A belt drive on the flat side of a robot's wrist needs a cover against dust and coolant; one per robot, 1,500 a year. Take the front pulley's axis as datum. The wrist's side is a strap 124 mm wide with a round front end about that axis, and it ends 314 mm behind it. The second pulley lies 229 mm behind; both are 56 mm across. A tension roller 60 mm across sits 123 mm behind and 19 mm to one side, and moves by 5 mm. The highest screw heads stand 23.8 mm above the wrist's face, on which a 1 mm gasket lies. Six M5 threads lie 76, 180 and 288 mm behind, 45 mm to each side. The wrist moves fast and sometimes bumps into fixtures.

The cover will be knocked, so I want a stiff shell with thick screw columns. A pressed sheet would need those added. At 1,500 a year a metal mould pays, and aluminium A356 fills it well: sides of 5 mm, a roof of 4 mm, 2° of draft inside and out.

It follows the wrist's outline and is 28 mm high. With the gasket, the roof's inside lies 25 mm above the wrist, 1.2 mm over the highest screw head.

Each screw has a column 16 mm wide that grows out of the side wall. The columns begin about 36 mm from the middle, clear of the 56 mm pulleys, and the roller fits between two pairs of them. The heads are sunk 8 mm, so they don't catch on a fixture.

The rim is cast 2 mm proud and milled flat for the gasket. Edges are rounded by 11 mm outside and 8 mm inside.

CAD program (FreeCAD, mm):

```python
"""A6 belt cover."""

import math
import FreeCAD as App
import Part
from FreeCAD import Vector

FOREARM_L = 820
EDGE_BREAK = 0.3  # of the cut edges that a hand or a cable meets; those that the tumbler breaks are drawn square
CLEAR = {3: 3.4, 4: 4.5, 5: 5.5, 6: 6.6, 8: 9, 10: 11, 12: 13.5, 16: 17.5, 20: 22, 24: 26}
O, Z = Vector(0, 0, 0), Vector(0, 0, 1)
DRAFT = math.radians(2)


def window(u0, u1, v0, v1, r, z):
    """A rectangle with round corners, at level z."""
    k = r * (1 - math.sqrt(0.5))

    def at(u, v):
        return Vector(u, v, z)

    edges = [
        Part.LineSegment(at(u0 + r, v0), at(u1 - r, v0)),
        Part.Arc(at(u1 - r, v0), at(u1 - k, v0 + k), at(u1, v0 + r)),
        Part.LineSegment(at(u1, v0 + r), at(u1, v1 - r)),
        Part.Arc(at(u1, v1 - r), at(u1 - k, v1 - k), at(u1 - r, v1)),
        Part.LineSegment(at(u1 - r, v1), at(u0 + r, v1)),
        Part.Arc(at(u0 + r, v1), at(u0 + k, v1 - k), at(u0, v1 - r)),
        Part.LineSegment(at(u0, v1 - r), at(u0, v0 + r)),
        Part.Arc(at(u0, v0 + r), at(u0 + k, v0 + k), at(u0 + r, v0)),
    ]
    return Part.Wire([e.toShape() for e in edges])


def turned(*profile):
    """The profile (r, z) revolved about the Z axis."""
    points = [Vector(r, 0, z) for r, z in profile]
    return Part.Face(Part.makePolygon(points + points[:1])).revolve(O, Z, 360)


HOLLOW_FACE = 74
ARM_NOSE = 435
CHEEK_R = 62
FORK_SEAT = ARM_NOSE + HOLLOW_FACE - FOREARM_L
FORK_BACK = FORK_SEAT - 3
COVER_BOLTS = tuple((x, z) for x in (-288, -180, -76) for z in (-45, 45))
COVER_H = 28
COVER_WALL = 4


def section(width, z0, z1, rounding):
    """Half a drafted section in the XZ plane, from the Z axis out to its rounded top edge."""
    top = width - (z1 - z0) * math.tan(DRAFT)
    turn = math.pi / 2 - DRAFT
    reach = rounding * math.tan(turn / 2)
    middle = DRAFT + turn / 2
    side_end = Vector(top + reach * math.sin(DRAFT), 0, z1 - reach * math.cos(DRAFT))
    arc_mid = Vector(top - reach + rounding * math.cos(middle), 0, z1 - rounding + rounding * math.sin(middle))
    top_end = Vector(top - reach, 0, z1)
    return Part.Face(Part.Wire([
        Part.makeLine(Vector(0, 0, z0), Vector(width, 0, z0)),
        Part.makeLine(Vector(width, 0, z0), side_end),
        Part.Arc(side_end, arc_mid, top_end).toShape(),
        Part.makeLine(top_end, Vector(0, 0, z1)),
        Part.makeLine(Vector(0, 0, z1), Vector(0, 0, z0)),
    ]))


def cheek(r, z1, rounding, back=FORK_BACK, inset=0, corner=18):
    """A drafted strap with a round end."""
    h, c = r - inset, corner - inset
    x = back + inset + c  # of the corners' centres
    y = h - c
    wide = section(h, -2, z1, rounding)
    narrow = section(c, -2, z1, rounding)
    end = wide.revolve(O, Z, 180).rotated(O, Z, -90)
    sides = [wide.rotated(O, Z, a).extrude(Vector(x, 0, 0)) for a in (90, -90)]
    back_side = narrow.rotated(O, Z, 180).translated(Vector(x, -y, 0)).extrude(Vector(0, 2 * y, 0))
    quarter = narrow.revolve(O, Z, 90)
    corners = [
        quarter.rotated(O, Z, 90).translated(Vector(x, y, 0)),
        quarter.rotated(O, Z, 180).translated(Vector(x, -y, 0)),
    ]
    return end.multiFuse(sides + [back_side] + corners).removeSplitter()


def cover_room(r):
    room = cheek(r, COVER_H - COVER_WALL, 8, inset=COVER_WALL + 1)
    t = COVER_H * math.tan(DRAFT)
    for x, z in COVER_BOLTS:
        v0, v1 = sorted((z * 0.82, z * 1.6))
        foot = window(x - 8, x + 8, v0, v1, 7, -2)
        head = window(x - 8 - t, x + 8 + t, v0 - t, v1 + t, 7 + t, COVER_H - 2)
        room = room.cut(Part.makeLoft([foot, head], True, True))
    return room


def cover_skin(r):
    return cheek(r, COVER_H, 11)


COVER_RIM = Part.makeBox(450, 210, 2, Vector(-340, -105, -2))
r = CHEEK_R

cover = cover_skin(r).cut(cover_room(r))
cover = cover.cut(COVER_RIM)

# counterbored screw holes, with a chamfer at the mouth
hole, sink, deep = CLEAR[5] / 2, 10 / 2, 8
bit = turned(
    (0, COVER_H),
    (sink + EDGE_BREAK, COVER_H),
    (sink, COVER_H - EDGE_BREAK),
    (sink, COVER_H - deep),
    (hole, COVER_H - deep),
    (hole, 0),
    (0, 0),
)
for x, z in COVER_BOLTS:
    cover = cover.cut(bit.translated(Vector(x, z, 0)))

result = cover.removeSplitter()
Part.show(result)
```
